- Ties two parallel thighs of a walking leg together, so that the undriven one swings with the driven one.
- It sits square between them, 250 mm from their common hip axis. Their facing sides are 275 mm apart.
- Each thigh is a 30 mm wide tube with 1.2 mm walls. One flanged M4 × 16 screw, its head inside the thigh, comes through the facing wall on the brace's axis and pulls the joint up with 2.5 kN.
- The screws go into cross nuts of 9.9 mm diameter, 15 mm long under a 12 mm head, whose axes lie 11 mm from each end.
- One thigh pushes the other with up to 70 N, in the direction of swing.
- Used indoors; two a year.

With 70 N between the thighs, each end must resist 70 N × 137.5 mm = 9.6 N m, and a single screw has to hold it. A square end helps: 2.5 kN acting 7.5 mm from the edge resists 18.8 N m before the end tips over. The joint starts to open sooner, at 2.5 kN × 332 mm³ / 81 mm² (the tube's section modulus over its area) = 10.25 N m. That is only 6% above the load, so both screws need their full 2.5 kN.

So the brace is 15 mm square 6061-T6 tube with 1.5 mm walls, sawn to 275 mm, drilled on the mill and painted. Square, true ends matter most, because they set the thighs parallel.

The 10 mm holes for the cross nuts go through the two walls that face along the thighs. For a load in the direction of swing those holes lie on the neutral axis, and the stress there is about 30 MPa. Sixteen 8 mm lightening holes at 15 mm pitch run through the same two walls.

CAD program (CadQuery, mm):

```python
"""Thigh brace."""

import cadquery as cq

TUBE = 15
WALL = 1.5
FRAME_HOLE, FRAME_PITCH = 8, 15
PLANE_STEP = 30
INNER_SHIN_X, OUTER_SHIN_X = 85, 375
INNER_THIGH_X, OUTER_THIGH_X = INNER_SHIN_X - PLANE_STEP, OUTER_SHIN_X - PLANE_STEP
BRACE_LENGTH = OUTER_THIGH_X - INNER_THIGH_X - TUBE
BARREL_D = 10
BARREL_AT = 11


def row(first, last, pitch, clear_of=(), by=9):
    """Stations at an even pitch, less those that come near another hole."""
    stations = (first + k * pitch for k in range(round((last - first) / pitch) + 1))
    return [x for x in stations if all(abs(x - other) >= by for other in clear_of)]


def barrels(ends):
    return (ends[0] + BARREL_AT, ends[1] - BARREL_AT)


BRACE_ENDS = (-BRACE_LENGTH / 2, BRACE_LENGTH / 2)
BRACE_HOLES = row(-7.5 * FRAME_PITCH, 7.5 * FRAME_PITCH, FRAME_PITCH)
TOP = cq.Workplane("XY", origin=(0, 0, TUBE / 2))


def spots(stations):
    return [(s, 0) for s in stations]


brace = (
    cq.Workplane("YZ", origin=(BRACE_ENDS[0], 0, 0))
    .rect(TUBE, TUBE)
    .rect(TUBE - 2 * WALL, TUBE - 2 * WALL)
    .extrude(BRACE_LENGTH)
    .copyWorkplane(TOP)
    .pushPoints(spots(BRACE_HOLES))
    .hole(FRAME_HOLE)
    .copyWorkplane(TOP)
    .pushPoints(spots(barrels(BRACE_ENDS)))
    .hole(BARREL_D)
)

result = brace
```
